Something must hold the top or bottom edge of a glass pane in a wooden cabinet door, cushion it, and come out by hand tools when the glass is replaced.

Measured outwards from the visible glass edge and back from the door's show face:
- the pane's rear surface is 10 back, and its edge is 5.25 out;
- the frame's wall is 6 out, with a groove in it 3.2 wide and 7 deep, centred 12.4 back;
- the door's inner face is 20 back, and nothing may stand proud of it;
- the visible width is 103, and similar pieces along the sides meet this one at the corners, where the grooves connect.

A 200 N push on the pane puts about 30 N on this piece. No glue or screws may be needed. Room temperature. Four per cabinet: 6,000 a year, with money for one simple tool.

Extruded TPE of about 90 Shore A is soft enough to cushion glass and firm enough to hold it. One die makes the profile, and a saw cuts it to length.

The section is a solid wedge with a leg. Its flat face lies on the full 5.25 mm of covered glass and is squeezed 0.3 mm, so the pane can't rattle. The wedge is 1.5 mm thick at the visible edge and thickens towards the frame, where its heel bears on the wall and resists tipping.

The leg is 3 mm thick and goes 6 mm into the groove. Two pairs of barbs, 3.8 mm across, grip the 3.2 mm slot and still let the strip be levered out. Its back stays 3.6 mm inside the door's inner face.

It is 102.5 mm long at the visible edge and mitred at 45° so that the corners close. The leg's ends run on into the connecting grooves.

The model, in CadQuery:

```python
"""Short strip.

x runs along the strip from its middle, and y outwards from the visible glass edge.
z = 0 is the middle of the groove, 12.4 behind the door's show face, and z rises towards that face.
"""

import cadquery as cq

CASE_W = 1095
POST = 70
UPRIGHT = 30
BAY_W = 455
MORTISE = 8
REBATE = 6
END_PLAY = 0.5
MEMBER, DOOR_T = 56, 20
GAP, FREE_GAP = 2, 3  # round the shut door; wider at its free edge, which swings and swells
GLASS, GLASS_LIP, GLASS_PLAY = 4, 6, 0.75  # the pane is ordered ground to within 0.5
STRIP_GROOVE = 3.2
STRIP_LEG = 3
STRIP_HEEL = 4
STRIP_NOSE = 1.5
BARBS_Y, STRIP_TIP = (7.5, 10), 12  # from the sight edge
STRIP_GRIP, STRIP_PRESS = 0.3, 0.3  # how far each barb and the face on the pane are squeezed when fitted
SPAN = CASE_W - 2 * POST
DOOR_W = (SPAN - BAY_W) / 2 - UPRIGHT - GAP - FREE_GAP
SIGHT_X = DOOR_W / 2 - MEMBER
STRIP_Z = (STRIP_GROOVE - DOOR_T - MORTISE) / 2
BARBS = [point for y in BARBS_Y for point in ((y, STRIP_LEG / 2), (y, STRIP_GROOVE / 2 + STRIP_GRIP))] + [(STRIP_TIP, STRIP_LEG / 2)]
STRIP_FACE = -GLASS_LIP - GLASS - STRIP_Z + STRIP_PRESS
STRIP_SECTION = [(0, STRIP_FACE - STRIP_NOSE), (REBATE - STRIP_NOSE, -STRIP_HEEL), (REBATE, -STRIP_HEEL), (REBATE, -STRIP_LEG / 2),
                 *[(y, -z) for y, z in BARBS], *BARBS[::-1], (REBATE, STRIP_LEG / 2), (REBATE - GLASS_PLAY, STRIP_FACE), (0, STRIP_FACE)]
SHORT_STRIP_L = 2 * SIGHT_X - END_PLAY
length = SHORT_STRIP_L

# plan of the strip, mitred at both ends
plan = (
    cq.Workplane("XY")
    .polyline([(-length / 2, 0), (length / 2, 0), (length / 2 + STRIP_TIP, STRIP_TIP), (-length / 2 - STRIP_TIP, STRIP_TIP)])
    .close()
    .extrude(2 * STRIP_HEEL, both=True)
)

strip = (
    cq.Workplane("YZ")
    .polyline(STRIP_SECTION)
    .close()
    .extrude(length / 2 + STRIP_TIP, both=True)
    .intersect(plan)
)

result = strip
```
